This part sets the preload of a robot's elbow pivot. Two taper roller bearings, 25 x 47 x 15, sit back to back on a 24.99 mm journal. An M10 screw draws their inner rings together with up to 30 kN, and the spacer between them must decide where they stop.

The facing ends of the inner rings are 30 mm across and nominally 6 mm apart. The outer rings are pressed into the housing first, and their narrowest opening is 37.6 mm. Fitters gauge the preload by feel and by dial before the seals go in, so they must be able to take the spacer out and correct it without disturbing the outer rings. It runs in grease. We use 300 a year.

The length is the only dimension that matters, and it has to be corrected at assembly. A plain ring does that best: turned from 42CrMo4 bar, then ground on its ends to the length that gives the right preload, 6 mm nominal.

Turned to 6 mm, it would have nothing to grind off, and a ring that is too short overloads the bearings. At normal tolerances each bearing can stand up to 0.2 mm wider overall and its inner ring be 0.12 mm narrower, so the two can ask for 0.64 mm more than nominal. The ring is therefore turned 7 mm long, which leaves another 0.36 mm for the housing's own tolerance, and ground down from there once the play has been gauged.

Its outside is 30 mm, the full width of the inner rings' faces. More would gain no contact and would come nearer the cages. It also passes the outer rings' 37.6 mm opening, so the spacer comes out while they stay pressed in. The bore is 25.2 mm, which slides over the journal with 0.2 mm of play.

That leaves 208 mm² of end face. At 30 kN the stress is 144 MPa, far below what this steel bears, so the ground length stays put. There are no steps or chamfers to get in the way of grinding.

CAD program (CadQuery, mm):

```python
"""Rocker spacer."""

import cadquery as cq

TAPER_BORE = 25
TAPER_WIDE = 15
SEAL_WIDE = 7
TAPER_SEAT = TAPER_WIDE + SEAL_WIDE + 1  # depth of the bore for one bearing and its seal
TAPER_CAGE = 3
SPACER_D = 30  # the most that the cone's small face allows
SPACER_STOCK = 1  # on the length, ground off at assembly once the play has been gauged
ROCKER_HUB = [80 + side * 2 * (TAPER_SEAT + TAPER_CAGE) for side in (0, 1)]  # y of the hub's faces

housing = ROCKER_HUB[1] - ROCKER_HUB[0]

result = (
    cq.Workplane("XY")
    .circle(SPACER_D / 2)
    .circle((TAPER_BORE + 0.2) / 2)
    .extrude(housing - 2 * TAPER_SEAT + SPACER_STOCK)
)
```
